An equipment deck stands 68 mm above a robot's baseplate and carries an air cylinder whose recoil pushes it backwards with 589 N. Two supports at the deck's rear must hold it up and keep it from racking fore and aft; assume that they take all the recoil between them.

Measured backwards from the wheel axle, a drill body ends at 26 mm and the deck at 106 mm, and each support is centred at 68 mm. The baseplate is 6 mm thick and takes two 4 × 30 mm wood screws from below, 22 mm before and behind that centre. A valve covers the deck above as far back as 78 mm, and the deck, 12 mm thick, must unscrew from above with the valve in place. Two a year, used indoors.

Racking decides the shape: the support must be long in the direction of the recoil. I make it a beech block 70 mm long, 18 mm thick and 68 mm high, standing fore and aft. It leaves 7 mm to the drill and ends 3 mm inside the deck's edge.

Half the recoil is 295 N. At the top of the block it tips with 295 × 68 = 20 N m about the rear bottom edge. The front foot screw, 57 mm from that edge, then pulls with about 350 N. It has 24 mm of thread in hardwood.

One deck screw enters from above, 22 mm behind the middle, where the valve leaves it clear. The upper and lower pilot holes there share an axis. Each is 26 mm deep, so 16 mm of solid wood stays between them. Sawing from a planed board and drilling in a jig makes both blocks alike.

The part in FreeCAD (millimetres):

```python
"""Rear bearer.

The origin is the middle of its underside, 68 mm behind the wheel axle; x points backwards."""

import FreeCAD as App
import Part
from FreeCAD import Vector

UP = Vector(0, 0, 1)
DOWN = Vector(0, 0, -1)
PILOT = 2.8
PLATE_T, PLATE_Z = 6, 36  # quarter-inch plywood in the 6 mm stock size
TOP = PLATE_Z + PLATE_T
PLY_T = 18
DECK_Z = 110
BEARER_H = DECK_Z - TOP
REAR_BEARER_L, REAR_BEARER_SCREWS, REAR_BEARER_TOP_SCREWS = 70, (-22, 22), (22,)  # two, fore and aft, so that the recoil can't rack the deck


def holes(piece, points, way, d, depth):
    """Holes into the piece, from each point."""
    for point in points:
        piece = piece.cut(Part.makeCylinder(d / 2, depth, point, way))
    return piece


def bearer_block(length, screws, top_screws):
    block = Part.makeBox(length, PLY_T, BEARER_H, Vector(-length / 2, -PLY_T / 2, 0))
    block = holes(block, [Vector(x, 0, 0) for x in screws], UP, PILOT, 26)
    return holes(block, [Vector(x, 0, BEARER_H) for x in top_screws], DOWN, PILOT, 26)


bearer = bearer_block(REAR_BEARER_L, REAR_BEARER_SCREWS, REAR_BEARER_TOP_SCREWS)

result = bearer
Part.show(result)
```
